At the undriven end of a sweeper's main broom, this arm joins the broom's bearing to a swinging carrier, and it must come off by hand when the broom is changed. Taking the swing axis as origin, x toward the broom and y up, the carrier's flat face has M8 threads at (45, -118) and (100, -75) mm; the broom's 20 mm shaft runs at (260, 0) in an oval flange bearing unit with two M8 bolts 71 mm apart. The x line swings from 14.3 to 33.5 degrees below level, and at the lowest point the shaft is 96.5 mm above the floor. If the broom catches while it is being lifted, about 210 N acts at the bearing. Yearly need is 300, in dust and grit.

Everything mounts on flat faces, so the arm is one flat plate, laser cut from 6 mm S235 and powder coated. Wing screws through two 8.2 mm holes free it by hand; that close fit also brings the bearing back into line each time. Both holes are plugged while the arm is coated: 0.1 mm of powder all round would leave 8.0 mm for a screw that may measure 7.97 mm.

From the screws a 32 mm wide bar runs to the bearing. The 210 N acts up to 177 mm from the nearer screw and gives about 37 MPa beside its hole. Around the shaft is a 46 mm disc with a 26 mm hole, which clears the shaft by 3 mm.

The bearing's bolt holes, 9 mm, lie on a line turned 33.5 degrees to the x line. So the oval flange is level when a worn broom hangs lowest. The arm then stays 73 mm above the floor; with the bolts upright its end would come down to 48 mm.

The part in OpenSCAD (millimetres):

```openscad
// Idle arm.

$fn = 96;

HEAVY = 6;
UNIT_BOLT = 35.5;
ARM = 260;
WORN = -33.5;
IDLE_SCREWS = [[45, -118], [100, -75]];
SIDES = [-1, 1];

function polar(r, angle, about = [0, 0]) = about + r * [cos(angle), sin(angle)];

function heading(a, b) = atan2(b[1] - a[1], b[0] - a[0]);

module bar(a, b, width) {
    translate(a)
        rotate(heading(a, b))
            hull() {
                circle(d = width);
                translate([norm(b - a), 0]) circle(d = width);
            }
}

module holes(points, d) {
    for (p = points)
        translate(p) circle(d = d);
}

a = IDLE_SCREWS[0];
b = IDLE_SCREWS[1];
bolts = [for (s = SIDES) polar(s * UNIT_BOLT, -WORN, [ARM, 0])];

linear_extrude(height = HEAVY)
    difference() {
        union() {
            bar(a, b, 28);
            bar(b, [ARM, 0], 32);
            bar(bolts[0], bolts[1], 26);
            translate([ARM, 0]) circle(d = 46);
        }
        holes([[ARM, 0]], 26);
        holes(bolts, 9);
        holes([a, b], 8.2);
    }
```
